When a tiler lifts a tile cutter's lever, something must end the lift against the underside of the steel rail, and still let the carriage be pushed along in that position. This roller does it. It turns on a 5 mm steel pin in a 7 mm wide slot in the lever. The pin is 35 mm behind the lever's pivot and 65 mm below it; the rail's underside is 42 mm below the pivot. The slot's floor lies 11.9 mm under the pin. The lever has to rise at least 14° to clear a thick tile. Lifting with 50 N at the grip presses the roller on the rail with about 320 N. It runs dry, in dust, and 8,000 are needed a year.

A dry roller between a steel pin and a blackened rail calls for a plastic that slides well and doesn't scratch, so it is moulded in acetal.

The diameter follows from the lift. At 22 mm the roller meets the rail at 15.8°, above the 14° needed, and still clears the slot's floor by 0.9 mm. It is 6 mm wide in the 7 mm slot, so it stays upright without washers.

The bore is 5.2 mm, loose on the pin. It bears over the full 6 mm: 320 / (5 × 6) = 11 MPa, moderate for acetal at hand speed.

Between hub and rim the thickness drops to a 3 mm web, which keeps the walls even and avoids sink marks on the rim. The mould parts at the roller's middle, with the rim drafted by only 0.05 mm to each side, so it rolls almost on its full width.

CAD program (CadQuery, mm):

```python
"""Stop roller. Meets the rail's underside when the lever is lifted."""

import cadquery as cq

ROLLER_D = 22
ROLLER_W = 6
PIN_D = 5

bore, r, half = PIN_D / 2 + 0.1, ROLLER_D / 2, ROLLER_W / 2

upper = [(r - 0.05, half), (r - 2.5, half), (r - 3, 1.5), (bore + 3, 1.5), (bore + 2.5, half), (bore, half)]
lower = [(x, -y) for x, y in reversed(upper)]

roller = (
    cq.Workplane("XZ")
    .polyline([(r, 0)] + upper + lower)
    .close()
    .revolve(360, (0, 0, 0), (0, 1, 0))
)

# The outer rims are the second largest circles, just inside the crown
result = roller.edges(cq.selectors.RadiusNthSelector(-2)).fillet(0.5)
```
